- An air conditioner's outdoor unit, 26 kg, hangs on a cabin wall on two steel arms. Two of these parts lie across the arms, one under the unit's front feet and one under its rear feet, and tie the arms together.
- Datum: the middle of the unit.
- Arms: 50 wide, 8 thick, tapped M8 at x = ±230.
- Feet: 4 mm sheet, 45 wide, with holes at x = ±230, right above those threads.
- One M8 bolt at each foot goes down through foot and part into the arm. It reaches 33 mm below its washer.
- The unit's case is 700 long; nothing should stick out beyond it.
- Rain, road salt, fan vibration.
- Two units a cabin: 600 parts a year.

The feet sit right over the arms, so the part is clamped more than bent. It must not crush or loosen under vibration. Solid flat bar does that; a thin tube would give way under the bolt heads.

The bolt sets the height: 33 less 4 of foot and 8 of thread leaves 21, so 20 mm bar uses the whole thread. It is 40 wide, and 680 long to end 10 inside the case at each side.

The work is two saw cuts and two 9 mm holes at ±230. Rain and road salt eat through zinc plating, some 10 µm thick, in a few years. So the S235 is hot-dip galvanised after drilling, to about 85 µm, holes included; they are cleared of surplus zinc, and at 8.8 mm still pass the M8 bolts.

The part in build123d (millimetres):

```python
"""Condenser rail. Its origin is the middle of its top face, which lies under the feet, 160 in front of or behind the unit's middle."""

from build123d import *

AC_W = 700
AC_FEET = (230, 160)
AC_RAIL_H = 20
Z = Vector(0, 0, 1)
SIDES = (-1, 1)
CUT = Mode.SUBTRACT


def about(size, middle=0):
    """The two ends of a size that lies evenly about its middle."""
    return middle - size / 2, middle + size / 2


def block(xs, ys, zs, mode=Mode.ADD):
    with Locations((sum(xs) / 2, sum(ys) / 2, sum(zs) / 2)):
        Box(*(abs(b - a) for a, b in (xs, ys, zs)), mode=mode)


def bosses(d, starts, along, length, mode=Mode.ADD):
    with Locations(*(Plane(start, z_dir=along) for start in starts)):
        Cylinder(d / 2, length, align=(Align.CENTER, Align.CENTER, Align.MIN), mode=mode)


def holes(d, starts, along, depth):
    if starts:
        bosses(d, starts, along, depth, CUT)


with BuildPart() as piece:
    block(about(AC_W - 20), about(40), (-AC_RAIL_H, 0))
    holes(9, [(s * AC_FEET[0], 0, 0) for s in SIDES], -Z, AC_RAIL_H)

result = piece.part
```
